- Holds the base plug in a charged gas spring.
- Sits in a groove in a 15 mm bore. The groove's floor is 16.5 mm across, and its loaded flank is a quarter round of 0.75 mm radius.
- Goes in through the 15 mm bore, after the plug has been pushed out of the way. The bore's edge has a lead-in 0.4 mm wide.
- The plug is then drawn back. Its hollow shoulder, 0.9 mm in radius, presses on the ring at about 45°, and its 13.4 mm neck fills the space inside.
- Load: up to 11.1 kN along the axis, repeated at each stroke.
- It is picked out at service, once the gas is bled, and may be replaced then.
- 0 to 80 °C, oily. Yearly need: 20,000.

The ring has to shrink into the bore, open into the groove and then carry 11.1 kN, so it is a split ring of round spring wire, cut and bent without any machining.

The wire is 1.5 mm thick and lies half in the groove and half in the bore. Its inside is then 13.5 mm across, which clears the plug's neck by 0.05 mm; once the neck is in place the ring can't close. Over the groove's 0.75 mm depth the ring bears on about 33 mm², or 340 MPa.

It spans 320°. The 40° gap is what lets it enter: closed to 15 mm outside, the ends are still about 0.5 mm apart. A much smaller gap would make them meet first.

Closing it strains the wire's surface by 0.75 x (1/6.75 - 1/7.5) = 1.1%, past its elastic limit, so each ring is used only once.

The part in FreeCAD (millimetres):

```python
"""Lock ring."""

import FreeCAD as App
import Part
from FreeCAD import Vector

BORE_D = 15
WIRE_D = 1.5
RING_ARC = 320
RING_R = BORE_D / 2

wire_circle = Part.makeCircle(WIRE_D / 2, Vector(RING_R, 0, 0), Vector(0, 1, 0))
profile = Part.Face(Part.Wire([wire_circle]))
ring = profile.revolve(Vector(0, 0, 0), Vector(0, 0, 1), RING_ARC)

result = ring
Part.show(result)
```
